- Shows a coloured status light at a corner of an outdoor dock's lid, and keeps rain out of the lamp's window.
- Datum: the window's middle, on the outer face of a 3 mm wall that slopes at 45°.
- The window's sides don't stand square to the wall; they run along the lid's depth. Seen that way it measures 49.4 × 16.2 mm at the datum, opens by 1° a side inward and has corners of about 4 mm.
- A sealed LED module, 46 × 14 × 5 mm, is stuck to the back.
- It is put in from inside the lid and should end flush outside.
- 16,000 a year. Sun, hosing, -25 to 45 °C, and the odd knock.

Light has to pass, and a knock mustn't break it, so it is polycarbonate, injection moulded. The grade must be UV-stabilised: plain polycarbonate yellows and turns brittle in the sun.

The body fills the window through the full 3 mm of wall and ends flush outside, where water and dirt would otherwise gather. Its sides follow the window's slanting sides and 1° taper, with 0.1 mm of room all round.

Behind the wall a plate 1.2 mm thick goes on past both ends of the window, to 56 mm overall. These ears, about 3 mm each, stop the lens from passing through and give the adhesive a face to hold. Along the window's long edges there is no ear, and the 0.1 mm gap would let rain in: there the adhesive must run on along the plate's edge, so that its bead is unbroken all round.

The flat back, parallel to the sloping wall, takes the LED module directly. The whole lens is 4.2 mm thick.

The part in build123d (millimetres):

```python
"""Status lens."""

from build123d import *

LID_WALL = 3
LAMP_L = 50
LAMP_W = 16


def slab(w, h, z0, z1, r=0.0, draft=0.0, mode=Mode.ADD):
    """A pad or pocket with corners r at the current places: w by h at z0, narrowing toward z1 by draft degrees."""
    with BuildPart() as block:
        with BuildSketch(Plane.XY.offset(z0)):
            RectangleRounded(w, h, r) if r else Rectangle(w, h)
        extrude(amount=abs(z1 - z0), taper=draft)
    add(block.part if z1 > z0 else block.part.mirror(Plane.XY.offset(z0)), mode=mode)


def lamp_window(play=0.0):
    with BuildPart() as window:
        slab(LAMP_L - 2 * play, LAMP_W + 0.8 - 2 * play, 16, -12, 4 - play, 1)
    return window.part


LAMP_FACE = Location(Plane((0, 0, 0), (1, 0, 0), (0, -1, 1)))  # the lid's corner facet, z inward

with BuildPart() as lens:
    add(lamp_window(0.1))
    with Locations(LAMP_FACE):
        slab(80, 60, 0, LID_WALL, mode=Mode.INTERSECT)
    with BuildPart():  # ears behind the wall
        slab(LAMP_L + 6, LAMP_W + 0.8, -12, 16, 2)
        with Locations(LAMP_FACE):
            slab(80, 60, LID_WALL, LID_WALL + 1.2, mode=Mode.INTERSECT)

result = lens.part
```
